Where a robot's cable hose ends at a gland, the wires inside must be held so that twist stops there and doesn't reach the plugs. Over the arm's travel the loom twists up to 265° each way, spread along 960 mm of hose. One holder is needed at each end, 80 a year.

Measure from the gland's axis and the underside of the lid that it sits in. The gland's M32 thread reaches 9 mm below that face. Its locknut is 39 mm across flats and 6 mm high, and has to go on after your part. The loom comes straight down the axis.

Lid and holder are lowered together through an opening that ends 23 mm from the axis at the rear and 40 mm to either side. About 70 mm is free below. Wires must not chafe, and the room is dry.

The locknut already clamps the lid, so it can clamp the anchor too, and no extra screws are needed. A flange with a 32.5 mm hole goes under the nut, a leg drops beside it, and a second leg turns back toward the loom.

At 42 mm width the strip passes the opening with 2 mm to spare and keeps 4.75 mm of metal beside the hole. The upright's inner face is 26 mm from the axis, clear of the nut's corners at 22.5 mm. The lower leg lies 24 mm down, 15 mm below the thread's end, so the 6 mm nut slides in from the side.

A 6 × 16 mm slot near the tip leaves a bar 3 mm wide. Cable ties go round bar and loom, 7 mm short of the axis.

Galvanised sheet of 2 mm, laser cut and bent twice, needs no coating in a dry room. Tumbling takes off the edges that would cut wires.

CAD program (FreeCAD, mm):

```python
"""Loom anchor. Clamped under a hose fitting's locknut; the loom is tied to the bar at the tip of its lower leg, so that twist ends there."""

import math

import FreeCAD as App
import Part
from FreeCAD import Vector

LID_T = 2
FITTING_THREAD = 32
ANCHOR_W, ANCHOR_BACK, ANCHOR_DROP, ANCHOR_TIP, ANCHOR_BAR, ANCHOR_SLOT = 42, 28, 26, 7, 3, (6, 16)  # holds the loom under each hose fitting


def bore(shape, d, z0, z1):
    return shape.cut(Part.makeCylinder(d / 2, z1 - z0, Vector(0, 0, z0)))


def window(shape, size, z0, z1, at, r):
    dx, dy = size[0] / 2, size[1] / 2
    x, y = at
    plan = outline([(x - dx, y - dy, r), (x + dx, y - dy, r), (x + dx, y + dy, r), (x - dx, y + dy, r)])
    plan.translate(Vector(0, 0, z0))
    return shape.cut(plan.extrude(Vector(0, 0, z1 - z0)))


def outline(points):
    """A polygon with square corners; a third number rounds that corner."""
    corners = []
    for i, point in enumerate(points):
        p = Vector(point[0], point[1], 0)
        r = point[2] if len(point) > 2 else 0
        before = Vector(*points[i - 1][:2], 0) - p
        after = Vector(*points(i + 1)[:2], 0) - p if callable(points) else Vector(*points[(i + 1) % len(points)][:2], 0) - p
        before.normalize()
        after.normalize()
        middle = p + (before + after) * (r * (1 - math.sqrt(0.5)))
        corners.append((p + before * r, middle, p + after * r, r))

    edges = []
    for i, (start, middle, end, r) in enumerate(corners):
        edges.append(Part.LineSegment(corners[i - 1][2], start).toShape())
        if r:
            edges.append(Part.Arc(start, middle, end).toShape())
    return Part.Face(Part.Wire(edges))


back, low, t = -ANCHOR_BACK, -ANCHOR_DROP, LID_T
side = [(ANCHOR_W / 2, 0), (back, 0, 2 * t), (back, low, 2 * t), (-ANCHOR_TIP, low), (-ANCHOR_TIP, low + t), (back + t, low + t, t), (back + t, -t, t), (ANCHOR_W / 2, -t)]

profile = outline(side)
profile.Placement = App.Placement(Vector(0, ANCHOR_W / 2, 0), App.Rotation(Vector(1, 0, 0), 90))
anchor = profile.extrude(Vector(0, -ANCHOR_W, 0))
anchor = bore(anchor, FITTING_THREAD + 0.5, -t, 0)
anchor = window(anchor, ANCHOR_SLOT, low, low + t, (-ANCHOR_TIP - ANCHOR_BAR - ANCHOR_SLOT[0] / 2, 0), 1)

result = anchor
Part.show(result)
```
